- Holds the outer rings of a screw's bearing pair in their housing.
- Datum: outer face of the bearing pair, z = 0, outward positive.
- Outer ring: 28 mm outside; its flat face runs from 24 to 28 mm. Inner ring: 17.1 mm outside, turning at 1560 rpm.
- Housing: 28 mm bore, end face at z = 1.5, four M3 threads on a 34 mm circle. The pair may be a few tenths narrower than nominal.
- A lock nut 22 mm in diameter turns with the shaft from z = 3.5 outward.
- A motor mount with a 40 mm bore fits over the housing's end.
- Thrust: up to 2150 N outward.
- Visible when no motor is fitted. 1000 a year.

All the faces that matter are round and concentric, so it is turned in one chucking from 303 stainless, which needs only passivating where it shows.

A spigot of 27.9 mm enters the housing and presses on the outer ring. It is 2.3 mm long against a recess of 1.5 mm, so the flange stands 0.8 mm off the housing. A narrow bearing pair is therefore still clamped; if the flange touched first, the rings would be loose.

The bore is 23 mm: clear of the inner ring, and 0.5 mm a side around the lock nut, which turns partly inside it. The flange is 39.5 mm in diameter, just enough to carry M3 heads on the 34 mm circle and still pass into the mount's 40 mm bore. It is 4 mm thick.

At peak thrust each screw carries 2150 / 4 = 540 N, or 107 MPa.

The part in build123d (millimetres):

```python
"""Retainer. z = 0 bears on the outer rings; the flange stays off the housing even on the narrowest pair, so that the screws clamp them."""

import math
from collections import namedtuple
from build123d import *

EDGE_BREAK = 0.3
SPIGOT_PLAY = 0.1
Bearing = namedtuple("Bearing", "bore outside width rib")
FIXED = Bearing(12, 28, 8, 17.1)
RETAINER_D, RETAINER_T, RETAINER_PCD = 39.5, 4, 34
RETAINER_BORE, RETAINER_SPIGOT = 23, 2.3
CLEAR = {3: 3.4, 4: 4.5, 5: 5.5}  # ISO 273, medium
Holes = namedtuple("Holes", "at into d depth tap sink through", defaults=(None, None, False))
DOWN = (0, 0, -1)


def on_circle(diameter, angles):
    return [(diameter / 2 * math.cos(math.radians(a)), diameter / 2 * math.sin(math.radians(a))) for a in angles]


RETAINER_SPOTS = on_circle(RETAINER_PCD, (0, 90, 180, 270))
RETAINER_HOLES = Holes([(x, y, RETAINER_SPIGOT + RETAINER_T) for x, y in RETAINER_SPOTS], DOWN, CLEAR[3], RETAINER_T, through=True)
FOOT = (Align.CENTER, Align.CENTER, Align.MIN)


def drill(*sets):
    """Cuts sets of holes into the piece that is being built."""
    for holes in sets:
        with Locations(*[Plane(at, z_dir=holes.into) for at in holes.at]):
            for d, depth in filter(None, ((holes.d, holes.depth), holes.tap, holes.sink)):
                Cylinder(d / 2, depth, align=FOOT, mode=Mode.SUBTRACT)
            if not holes.through:
                with Locations((0, 0, holes.depth)):
                    Cone(holes.d / 2, 0, 0.3 * holes.d, align=FOOT, mode=Mode.SUBTRACT)


with BuildPart() as retainer:
    Cylinder((FIXED.outside - SPIGOT_PLAY) / 2, RETAINER_SPIGOT, align=FOOT)
    with Locations((0, 0, RETAINER_SPIGOT)):
        Cylinder(RETAINER_D / 2, RETAINER_T, align=FOOT)
    levels = retainer.edges().filter_by(GeomType.CIRCLE).group_by(Axis.Z)
    chamfer(levels[0] + levels[-1], EDGE_BREAK)
    Hole(RETAINER_BORE / 2)
    drill(RETAINER_HOLES)

result = retainer.part
```
